The cabinet's floor has an opening of 500 x 170 mm for the cables. This part closes it from below and carries the glands. Their number and size, up to M50, differ from site to site, so the installer cuts the holes himself with hand tools.

Take the opening's middle as the datum. It lies midway across a floor 600 mm wide and 273 mm deep, 132 mm in front of the back. The floor has pilot holes for 4.2 mm tapping screws at 80 and 240 mm to each side, in two rows 97 mm in front and behind, and one more 262 mm out at each end. A foam gasket, 3 mm thick when free, lies between and is squeezed to 2 mm; it must surround every screw.

Metal glands will sit here, so the part has to be earthed through the floor. Plant room up to 40 °C, IP54. We need 1,000 a year.

The installer has to cut this part with a hole saw, and metal glands need an earth. Both point to plain sheet steel, so it is laser-cut from 1.5 mm DC01 and powder-coated. The coating is left off under the screw heads, where the screws join the plate to the floor. Everywhere else it insulates, so the installer must scrape it off round each hole that he cuts for a metal gland, on the inside where the locknut bears; otherwise the plate is earthed but the gland may not be.

It is left blank, because any hole made here would be wrong for some sites and would then need a plug.

At 544 x 214 mm it laps the floor by 22 mm all round. The screws stand 12 mm outside the opening and 10 mm inside the plate's edge, which leaves gasket on every side of each hole. The ten holes are 4.8 mm, so a 4.2 mm screw has 0.3 mm of play all round to find its pilot hole. The plate has no folds and lies flat on the foam. Its corners are rounded to 8 mm.

The part in CadQuery (millimetres):

```python
"""Gland plate. Blank: the installer drills it for his glands."""

import cadquery as cq

SHEET = 1.5
GLAND_PLATE = (544, 214, 8)
GLAND_HOLE = 4.8
GLAND_SCREWS = [(u, w) for u in (-240, -80, 80, 240) for w in (-97, 97)] + [(-262, 0), (262, 0)]

length, width, corner = GLAND_PLATE

result = (
    cq.Workplane("XY")
    .rect(length, width)
    .extrude(SHEET)
    .edges("|Z")
    .fillet(corner)
    .cut(cq.Workplane("XY").pushPoints(GLAND_SCREWS).circle(GLAND_HOLE / 2).extrude(SHEET))
)
```
